A microwave drawer's door stops leakage with a groove round the oven's mouth, without touching the oven. This part is the groove's outer side along the top and bottom edges. With the groove it must reflect 2,450 MHz energy (wavelength 122 mm) that creeps outward through a 0.3 mm gap, and stop waves from running along the groove.

Datum: the cavity's edge in the oven's front plane; x along it from the middle, y outward, z into the door.
- Groove: steel inner wall at y = 13, steel floor at z = 16.2.
- Plastic cover over the groove: from z = 0 to 2, with a rim whose inside is at y = 29.5 down to z = 10.
- Door arms: start at y = 42 on the groove's floor.
- Matching strips along the mouth's sides: walls at x = ±240, which stop at y = 13.

No outside load; steam and door slams. Two per oven, 40,000 a year.

A quarter wave is 30.6 mm and the groove is only about 14 mm deep, so the path has to fold. I bend a strip of 0.8 mm mild steel three times: a 12 mm foot for spot welds, a wall at y = 28, and a lip that comes 9.5 mm inward and turns 6.7 mm back down. Along the middle of the channel the wave travels in past the lip, under it and up behind, about 28 mm. End effects add to that, so the tuning must be confirmed by a leakage test.

Slots 4 mm wide leave 24 teeth of 16 mm. Their 20 mm pitch is a sixth of a wavelength, which hinders waves along the groove. The slots stop 5 mm above the floor, so the strip stays in one piece.

At 476 mm it ends 2 mm short of the plane of the side strips' walls. Those walls stop at y = 13 and this one stands at y = 28, so each corner of the groove is open for 15 mm. The leakage test must probe the corners too; if they leak, a steel angle welded to the groove's floor, with its wall at x = ±240 from y = 13 to 28, must close them. The lip clears the plastic cover by 0.6 mm. A progressive die pierces the flat strip before bending, and powder coat follows welding.

The part in FreeCAD (millimetres):

```python
"""Long comb."""

import FreeCAD as App
import Part
from FreeCAD import Vector

SHEET = 0.8
CHOKE = 28
FRAME_BACK = 16.2
TOOTH = 16
TOOTH_GAP = 4
CHOKE_LIP, CHOKE_RETURN, LIP_Z = 9.5, 6.7, 3.4  # these tune the choke to 2450 MHz

teeth = 24

half = (teeth * (TOOTH + TOOTH_GAP) - TOOTH_GAP) / 2
lip = CHOKE - CHOKE_LIP

profile = [
    Vector(-half, y, z)
    for y, z in [
        (CHOKE + 12, FRAME_BACK),
        (CHOKE, FRAME_BACK),
        (CHOKE, LIP_Z),
        (lip, LIP_Z),
        (lip, LIP_Z + CHOKE_RETURN),
        (lip - SHEET, LIP_Z + CHOKE_RETURN),
        (lip - SHEET, LIP_Z - SHEET),
        (CHOKE + SHEET, LIP_Z - SHEET),
        (CHOKE + SHEET, FRAME_BACK - SHEET),
        (CHOKE + 12, FRAME_BACK - SHEET),
    ]
]
strip = Part.Face(Part.makePolygon(profile + profile[:1])).extrude(Vector(2 * half, 0, 0))

# Bends: inner radius SHEET, outer radius 2 * SHEET
for y, z, r in [
    (CHOKE, FRAME_BACK, 2 * SHEET),
    (CHOKE + SHEET, FRAME_BACK - SHEET, SHEET),
    (CHOKE, LIP_Z, SHEET),
    (CHOKE + SHEET, LIP_Z - SHEET, 2 * SHEET),
    (lip, LIP_Z, SHEET),
    (lip - SHEET, LIP_Z - SHEET, 2 * SHEET),
]:
    corner = Vector(0, y, z)
    edge = min(strip.Edges, key=lambda e: e.CenterOfMass.distanceToPoint(corner))
    strip = strip.makeFillet(r, [edge])

gaps = [
    Part.makeBox(
        TOOTH_GAP, 14, 11,
        Vector(-half + TOOTH + i * (TOOTH + TOOTH_GAP), CHOKE - 12, 0),
    )
    for i in range(teeth - 1)
]

result = strip.cut(gaps)
Part.show(result)
```
